- One M8 cap screw holds each wheel of a rover on its axle. This part spreads the screw's force onto the wheel's hub.
- Datum: the hub's outer end face, an aluminium ring, flat from 21 to 31 mm diameter.
- The axle ends 1 mm below that face and has an M8 thread 18 mm deep. The screw is 20 mm long, with a 13 mm head.
- Clamping force: about 6 kN.
- Bolt heads around the hub leave a free circle of 37 mm.
- Exposed to snow and meltwater, and taken off whenever a wheel is changed.
- Needed: 40 a year.

The screw's head is smaller than the hub's bore, so something has to bridge from 13 mm out to the ring that starts at 21 mm. A flat disc does it: 32 mm across, 4 mm thick, with a 9 mm hole.

Its width covers the whole ring, so the aluminium sees 6,000/408 = 15 MPa. From the middle of the head's seat to the ring's inner edge is 5 mm, so the disc bends with 6,000 x 5/π = 9,550 N mm. Across its 23 x 4 mm section that is 156 MPa, under the steel's yield of about 240. Because the axle ends 1 mm short, the disc presses on the hub and never on the axle. At 4 mm thick it also leaves 15 mm of screw in the thread.

Stainless 303 stands the wet and repeated tightening. The disc is turned from bar, parted off and faced. The outer edge has a 1 mm chamfer.

The model, in build123d:

```python
"""Hub cap."""

from build123d import *

CLEAR = {3: 3.4, 4: 4.5, 5: 5.5, 6: 6.6, 8: 9, 10: 11}
HUB_D = 32
CAP_T = 4
CUT = Mode.SUBTRACT
UP = (Align.CENTER, Align.CENTER, Align.MIN)


def rod(d, z0, z1, mode=Mode.ADD):
    """A cylinder along Z at each of the current locations."""
    with Locations((0, 0, z0)):
        Cylinder(d / 2, z1 - z0, align=UP, mode=mode)


with BuildPart() as cap:
    rod(HUB_D, 0, CAP_T)
    chamfer(cap.edges().filter_by(GeomType.CIRCLE).sort_by(Axis.Z)[-1], 1)
    rod(CLEAR[8], 0, CAP_T, CUT)

result = cap.part
```
